Pivot shaft for a robot arm's elbow, pushed in from one side. Positions are measured along it from the arm's middle plane.
- Fork plates with 50 mm bores stand from 63.5 to 82.55 mm on both sides. Welding can leave the fork up to 2 mm narrow.
- Between them runs a hub on two taper bearings, centred 42 mm either side of the middle.
- Outside one plate sit an 11.5 mm spacer and a bearing 50 mm in bore and 30.2 mm wide, loaded with up to 3 kN.
- A cap at each end, with two M8 holes 24 mm apart, must clamp this whole stack and never bottom on the shaft.
- Each hub bearing loads the shaft with up to 22 kN, in opposite directions while slewing.
- Fitters pull it to change bearings.
- 120 a year.

The bearings give the diameter, so strength is only a check. The two opposite loads put 22 x 84 / 146 = 12.7 kN on each fork plate, 31 mm from the nearer bearing, and bend the shaft with 390 N m. On 50 mm that is 32 MPa.

Mild steel would carry this. The shaft is 42CrMo4, hardened and tempered, because it rubs in the fork's bores with every reversal and is drawn through bearings and bores at each repair; a soft surface would score and seize. It is ground to 49.98 mm so that it slides in by hand.

The stack measures 206.8 mm from outside to outside. The shaft is 203.8 mm, 3 mm less, so the caps still clamp the rings when the fork comes out 2 mm narrow. Each end has two M8 threads, 20 mm deep and 24 mm apart, and a 1 mm chamfer to lead it in. Two screws also keep a cap from turning.

CAD program (build123d, mm):

```python
"""Elbow shaft. z = 0 is its end away from the outside bearing; the arm's middle plane lies at z = 81.05."""

import math
from functools import cache
from build123d import *

def cos(degrees):
    return math.cos(math.radians(degrees))


def sin(degrees):
    return math.sin(math.radians(degrees))


def heading(a, b):
    return math.degrees(math.atan2(b[1] - a[1], b[0] - a[0]))


def toward(point, length, angle):
    return (point[0] + length * cos(angle), point[1] + length * sin(angle))


PLATE_19 = 19.05
PITCH = {3: 0.5, 4: 0.7, 5: 0.8, 6: 1, 8: 1.25, 10: 1.5, 12: 1.75}
TAP_DRILL = {3: 2.5, 4: 3.3, 5: 4.2, 6: 5, 8: 6.8, 10: 8.5, 12: 10.2}
LEAD_IN = 0.5
SLIP = 0.02
FORK_GAP = 127
FORK_OUT = FORK_GAP / 2 + PLATE_19
SHAFT_D = 50
CAP_SCREWS = [(-12, 0), (12, 0)]
SHAFT_SHORT = 3
HUB_L = 120
CUP_W = 20
SEAL_W = 8
CUP_AT = HUB_L / 2 - SEAL_W - CUP_W
SPACER_L = FORK_GAP / 2 - CUP_AT - CUP_W
DOUBLE_W = 30.2
ELBOW_END = FORK_OUT + SPACER_L + DOUBLE_W
X, Y, Z = Vector(1, 0, 0), Vector(0, 1, 0), Vector(0, 0, 1)


def frame(origin, x=X, z=Z):
    return Location(Plane(origin=origin, x_dir=x, z_dir=z))


def spots(points, face, at):
    """Places on the face that looks along "+z", "-x" and so on, with their z out of it. Points are its other two coordinates."""
    k = "xyz".index(face[1])
    out = (X, Y, Z)[k] * (1 if face[0] == "+" else -1)
    return [frame((*p[:k], at, *p[k:]), Y if k == 0 else X, out) for p in points]


def half_section(corners):
    """The half section (radius, z) of a turned piece; a third number chamfers that corner."""
    points = []
    for a, b, c in zip(corners[-1:] + corners[:-1], corners, corners[1:] + corners[:1]):
        points += [toward(b, b[2], heading(b, other)) for other in (a, c)] if len(b) > 2 else [b]
    return Face(Wire.make_polygon([(r, 0, z) for r, z in points]))


def ring_section(bore, across, z0, z1, edge=LEAD_IN):
    return half_section([(r, z, edge) if edge and r else (r, z) for r, z in ((bore / 2, z0), (across / 2, z0), (across / 2, z1), (bore / 2, z1))])


def cutter(*corners):
    return Solid.revolve(half_section([(0, 0), *corners, (0, corners[-1][1])] if corners[-1][0] else [(0, 0), *corners]), 360, Axis.Z)


@cache
def tapped(size, depth):
    core, floor = TAP_DRILL[size] / 2, depth + 2.5 * PITCH[size]
    return cutter((size / 2, 0), (size / 2, -depth), (core, -depth), (core, -floor), (0, -floor - 0.6 * core))


def holes(tool, points, face, at):
    with Locations(*spots(points, face, at)):
        add(tool, mode=Mode.SUBTRACT)


stack = FORK_OUT + ELBOW_END

length = stack - SHAFT_SHORT
with BuildPart() as shaft:
    revolve(ring_section(0, SHAFT_D - SLIP, 0, length, 1), Axis.Z)
    holes(tapped(8, 20), CAP_SCREWS, "+z", length)
    holes(tapped(8, 20), CAP_SCREWS, "-z", 0)

result = shaft.part
```
